Between a robot's tool flange and the rail that carries a laser head we need a mount that always goes back to the same place. Origin: the middle of the tool face, X outward.

The flange is 63 mm across and 20 mm thick, with four M6 threads on a 50 mm circle and a 6 mm pin hole 25 mm from the axis, midway between two of the threads. Behind it, from X -21, stands the reducer's fixed case, also 63 mm across; screw heads on a 71 mm circle begin at X -39. Spatter must not get into the gap between flange and case, but we want to inspect it without taking the head off.

The rail, 90 mm wide and 10 mm thick, lies on your front face, and the same four screws and pin go through it. Keep that face within 10 mm of the origin. The load is 8 kg, with 5 N m of bending at the tool face and 34 N m of peak turning torque. 300 a year.

The gap behind the flange has to be covered, so the mount is a cup, not a plate. It is milled from 6061-T6, 42 × 80 × 76 mm, and anodised black.

A 63 mm seat, 6 mm deep, centres it on the flange's outside. A 6 mm pin, pressed into the mount, sets its angle on the flange. So the mount returns to its place.

The rail, and the head with it, does not yet. It is held only by that pin and by screws in 6.6 mm holes. Their 0.3 mm of play, 46 mm from the pin at the farthest screws, lets it turn 0.3 / 46 = 0.0065 rad, or 0.4°, each way: 2 mm at 300 mm from the pin. Mount and rail must get a second pin, 6 × 16 mm, 25 mm from the axis and opposite the first. It is pressed into the mount, ends 1 mm short of the tool face, and is a close sliding fit in the rail.

The front web is 8 mm thick and is clamped between rail and flange. At 10 kN each, the four M6 hold 4 × 10 kN × 0.15 × 25 mm = 150 N m by friction, well over the 34 N m peak.

The skirt reaches back to X -34, past the gap and 5 mm short of the screw heads. Its 66 mm bore leaves 1.5 mm round the fixed case, and its thinnest wall is 5 mm. A 16 mm sight hole lies over the gap, with four M3 threads round it for a lid.

CAD program (OpenSCAD, mm):

```openscad
// Tool mount. X points outward, and the tool face is at X = 100: take 100 off for X from the middle of that face.

$fn = 192;
eps = 0.01;

FLANGE_OUT = 100;
LEAD_IN = 0.5;
PITCH = 0.5;      // M3
TAP_DRILL = 2.5;  // M3
CLEAR = 6.6;      // M6
RUN_OUT = 2;      // pitches of drilled hole under a thread
PRESS = -0.02;
TOOL_CIRCLE = 50;
TOOL_DOWEL = [0, 25];
TOOL_PIN = 6;     // the flange's pin hole is H7, and the pin is pressed into the tool
MOUNT_REAR = 66;
RAIL_REAR = 108;
MOUNT_WIDE = 80;
MOUNT_HIGH = 76;
MOUNT_SIDE = MOUNT_WIDE / 2;

ROOM = 66;
ROOM_END = 94;
PILOT = 63;
SIGHT_HOLE = 16;
SIGHT_X = 80;
SIGHT_END = 28;
LID_SCREW = 3;
LID_THREAD_END = 32.5;
MOUNT_SCREWS = [31, 62];  // spacing along X and Z
MOUNT_SCREWS_X = 87;

// Stands its children on the plane X = level, with (x, y) as (Y, Z).
module along_x(level) {
    translate([level, 0, 0]) rotate([90, 0, 90]) children();
}

// Sends its children into the +Y side, with (x, y) as (X, Z) and z as the depth.
module from_side() {
    translate([0, MOUNT_SIDE, 0]) rotate([90, 0, 0]) children();
}

module seat(d, depth) {
    r = d / 2;
    rotate_extrude()
        polygon([[0, -eps], [r + LEAD_IN, -eps], [r + LEAD_IN, 0],
                 [r, LEAD_IN], [r, depth], [0, depth]]);
}

module tap(d, depth) {
    r = d / 2;
    core = TAP_DRILL / 2;
    floor_depth = depth + RUN_OUT * PITCH;
    rotate_extrude()
        polygon([[0, -eps], [r, -eps], [r, depth], [core, depth],
                 [core, floor_depth], [0, floor_depth + core * tan(20)]]);
}

difference() {
    translate([MOUNT_REAR, -MOUNT_WIDE / 2, -MOUNT_HIGH / 2])
        cube([RAIL_REAR - MOUNT_REAR, MOUNT_WIDE, MOUNT_HIGH]);

    // room
    along_x(MOUNT_REAR - eps)
        cylinder(d = ROOM, h = ROOM_END - MOUNT_REAR + eps);

    // pilot
    along_x(ROOM_END)
        seat(PILOT, FLANGE_OUT - ROOM_END);

    along_x(FLANGE_OUT - eps) {
        // screws
        for (angle = [45 : 90 : 315])
            rotate(angle) translate([TOOL_CIRCLE / 2, 0, 0])
                cylinder(d = CLEAR, h = RAIL_REAR - FLANGE_OUT + 2 * eps);

        // dowel
        translate(TOOL_DOWEL)
            cylinder(d = TOOL_PIN + PRESS, h = RAIL_REAR - FLANGE_OUT + 2 * eps);
    }

    from_side() {
        // sight hole
        translate([SIGHT_X, 0, -eps])
            cylinder(d = SIGHT_HOLE, h = MOUNT_SIDE - SIGHT_END + eps);

        // lid
        for (i = [-1, 1], j = [-1, 1])
            translate([MOUNT_SCREWS_X + i * MOUNT_SCREWS[0] / 2, j * MOUNT_SCREWS[1] / 2, 0])
                tap(LID_SCREW, MOUNT_SIDE - LID_THREAD_END);
    }
}
```
